A spray boom folds up beside a drone's landing gear, and this bracket carries its hinge. Datum: midway between two horizontal 14 mm rails, one 22 mm above the other. Their common plane leans 7 degrees inboard at the top, and the bracket with it: its outboard axis rises 7 degrees, and heights run along that plane.

- A separate cap clamps the bracket to the rails from behind, with two M3 screws 12 mm either side of the datum.
- The boom's pivot lies 29 mm outboard, parallel to the rails. Two 6 mm shoulder screws, one from each side, thread into the boom's root.
- The root is a block 25 mm wide. It rests 12.5 mm below the pivot both when spread and after swinging up 88 degrees, and reaches 14 mm outboard when spread. Its heel sweeps a 15.4 mm radius.
- On one side, 0.5 mm friction discs lie on both faces of the bracket, pressed with 545 N.
- A 5 mm hose and a lead pass between the rails into the root, 4 mm either side of centre. The lead runs in a bush of 6 mm outside diameter; the hose has none.

Allow 2 N·m from the boom in hard landings. Spray and wash water reach it. 400 a year.

One milled piece of 6061-T6 serves as rail jaw, hinge and both end stops.

The jaw is 42 mm high and 36 mm wide, with a half-round seat for each rail. It stands 0.4 mm back from the rails' centre plane, so the screws squeeze the tubes before the halves meet. Gripping two rails keeps the boom's weight from turning the bracket.

Two 5 mm cheeks stand 26 mm apart, which leaves room for the root and one friction disc. The springs pinch a single cheek between its discs, so they do not bend the pair together.

A 4 mm floor joins the cheeks 12.6 mm below the pivot and stops the root in both positions. It runs out to 43 mm, under the whole block. There 2 N·m becomes about 140 N, 14 mm from the pivot. The back wall is 19 mm behind the pivot and clears the heel by 3.6 mm. Two 6 mm holes, between the M3 threads, take the lead's bush and the bare hose.

On a floor 12.5 mm below the pivot the root would turn with no clearance, and a floor milled 0.1 mm high would jam it. So the floor lies 0.1 mm lower, to be milled within 0.05 mm, and the root's designer is asked to keep the root's underside, the face of its heel and the round between them 12.5 mm from the pivot at most. The gap lets the spread boom sag by about 0.4 degrees, and the raised one swing about 0.9 degrees past its 88. The floor also falls 7 degrees toward the closed back wall, where spray and wash water would stand up to 4 mm deep. A 6 mm drain through it on the centre line, 14 mm outboard of the datum, leaves about 0.1 mm.

CAD program (CadQuery, mm):

```python
"""Boom fork."""

import cadquery as cq

SIGNS = (-1, 1)
PITCH = {2.5: 0.45, 3: 0.5, 4: 0.7, 5: 0.8}
SPLIT = 0.4
GEAR_D = 14
RAIL_PITCH = 22
BOOM_PIVOT, BOOM_PIN, FORK_W, FORK_H, FORK_BACK, FORK_NOSE, FORK_FLOOR, FORK_CHEEK_R, FORK_GAP = 29, 6, 36, 42, 10, 43, 4, 8, 26
FORK_SCREW_Y, FORK_TAP, FORK_WAY, FORK_WAY_Y = 12, 7, 6, 4  # ways for hose and lead
FORK_PLAY, FORK_DRAIN, FORK_DRAIN_X = 0.1, 6, 14  # gap between floor and turning root; the floor's drain
ROOT = 25


def blind_thread(points, x, d, depth):
    start = cq.Workplane("YZ", origin=(x, 0, 0)).pushPoints(points)
    thread = start.circle(d / 2).extrude(depth)
    core = (
        cq.Workplane("YZ", origin=(x, 0, 0))
        .pushPoints(points)
        .circle((d - PITCH[d]) / 2)
        .extrude(depth + 2 * PITCH[d])
    )
    return thread.union(core)


def near(x, z):
    return cq.selectors.NearestToPointSelector((x, 0, z))


FORK_FLOOR_Z = -ROOT / 2 - FORK_PLAY  # from the pivot, within 0.05
FORK_BOTTOM = FORK_FLOOR_Z - FORK_FLOOR
FORK_WAYS = [(s * FORK_WAY_Y, 0) for s in SIGNS]


def fork_body():
    gears = (
        cq.Workplane("XZ")
        .pushPoints([(0, s * RAIL_PITCH / 2) for s in SIGNS])
        .circle(GEAR_D / 2)
        .extrude(FORK_W / 2, both=True)
    )
    return (
        cq.Workplane("XZ")
        .polyline([
            (SPLIT, -FORK_H / 2), (FORK_BACK, -FORK_H / 2), (FORK_BACK + 8, FORK_BOTTOM),
            (FORK_NOSE, FORK_BOTTOM), (FORK_NOSE, -ROOT / 2 + 2),
            (BOOM_PIVOT + FORK_CHEEK_R, FORK_CHEEK_R), (FORK_BACK, FORK_CHEEK_R),
            (FORK_BACK, FORK_H / 2), (SPLIT, FORK_H / 2),
        ])
        .close()
        .extrude(FORK_W / 2, both=True)
        .edges(near(BOOM_PIVOT + FORK_CHEEK_R, FORK_CHEEK_R))
        .fillet(FORK_CHEEK_R)
        .edges(near(FORK_BACK, FORK_CHEEK_R) + near(FORK_BACK + 8, FORK_BOTTOM))
        .fillet(5.5)
        .edges(near(FORK_BACK, FORK_H / 2) + near(FORK_BACK, -FORK_H / 2))
        .fillet(3)
        .cut(gears)
    )


def fork_gap():
    return (
        cq.Workplane("XY")
        .box(FORK_NOSE + 5, FORK_GAP, FORK_H, centered=(False, True, False))
        .edges("|Z")
        .fillet(4.2)
        .translate((FORK_BACK, 0, FORK_FLOOR_Z))
    )


# drain, at the floor's low end
drain = cq.Workplane("XY", origin=(FORK_DRAIN_X, 0, 0)).circle(FORK_DRAIN / 2).extrude(-FORK_H)
ways = cq.Workplane("YZ").pushPoints(FORK_WAYS).circle(FORK_WAY / 2).extrude(FORK_BACK + 1)
pin = cq.Workplane("XZ", origin=(BOOM_PIVOT, 0, 0)).circle(BOOM_PIN / 2).extrude(FORK_W, both=True)
screws = blind_thread([(s * FORK_SCREW_Y, 0) for s in SIGNS], SPLIT, 3, FORK_TAP)

result = fork_body().cut(fork_gap()).cut(drain).cut(ways).cut(pin).cut(screws)
```
